A robot that docks backward carries a pressure-sensitive safety edge across its tail, and this part holds the edge's aluminium rail, 600 mm long and 30 high. Its base is a 3 mm steel plate, 170 mm wide, with an 11 mm cable hole in the middle. The rail has M5 threads on its centre line at ±120 and ±270 mm from that hole, and a lead with a plug 10 mm across at the hole itself. Rail and rubber are 60 mm deep and yield 17 mm before the robot stands; a stop button elsewhere reaches 51 mm beyond the plate and must not touch first. The charging contacts' block begins 21 mm above the hole's centre. An end may be pushed with 250 N. 200 a year.

The stop button sets the least depth: 51 + 17 − 60 = 8 mm. A 30 x 20 mm box tube gives 20 mm, so 12 mm are spare, and its 30 mm height matches the rail and stays 6 mm below the contacts' block.

Each end overhangs the plate by 215 mm. The weakest section is at the inner screw holes: 250 N x 180 mm = 45 N m gives about 59 N/mm² with a 2.5 mm wall. The tip gives about 0.3 mm, so the rubber does the yielding.

The tube is S235, sawn to 600 mm and welded to the plate. The rail's screws go in from the plate's side: 11 mm holes in the near wall pass the heads, and 5.5 mm holes in the far wall hold them. An 11 mm hole right through the middle takes the lead.

The part in OpenSCAD (millimetres):

```openscad
// Edge beam.
//
// The origin lies in the middle of the plate's cable hole, on the face that is welded to the plate; y is up, and z points away from the plate.

$fn = 96;

EDGE_BREAK = 0.3;               // chamfer on the tube's sawn ends, inside and out
BEAM = [600, 30, 20];
BEAM_WALL = 2.5;
BEAM_HOLE = 11;
BEAM_SCREW_X = [120, 270];
CLEAR = 5.5;                    // clearance hole for an M5 screw
eps = 0.01;

BEAM_SCREWS = [for (x = BEAM_SCREW_X, side = [1, -1]) [side * x, 0]];

length = BEAM[0];
h = BEAM[1];
deep = BEAM[2];

module holes(points, d, depth) {
    for (p = points)
        translate([p[0], p[1], -eps])
            cylinder(d = d, h = depth + 2 * eps);
}

// Rounded bar along x, from x1 to x2, with corner radius r1 growing to r2.
// The tube's inner and outer corners share their centres.
module bar(x1, x2, r1, r2) {
    corner = 2 * BEAM_WALL;
    hull()
        for (y = [-1, 1] * (h / 2 - corner), z = [corner, deep - corner])
            translate([x1, y, z])
                rotate([90, 0, 90])
                    cylinder(r1 = r1, r2 = r2, h = x2 - x1);
}

module outside() {
    r = 2 * BEAM_WALL;
    end = length / 2;
    hull() {
        bar(-end, end, r - EDGE_BREAK, r - EDGE_BREAK);
        bar(-end + EDGE_BREAK, end - EDGE_BREAK, r, r);
    }
}

module inside() {
    r = BEAM_WALL;
    end = length / 2;
    bar(-end - eps, end + eps, r, r);
    for (side = [0, 1])
        mirror([side, 0, 0])
            bar(end - EDGE_BREAK - eps, end + eps, r - eps, r + EDGE_BREAK + eps);
}

difference() {
    outside();
    inside();
    holes(BEAM_SCREWS, CLEAR, deep);
    holes(BEAM_SCREWS, BEAM_HOLE, deep / 2);
    holes([[0, 0]], BEAM_HOLE, deep);
}
```
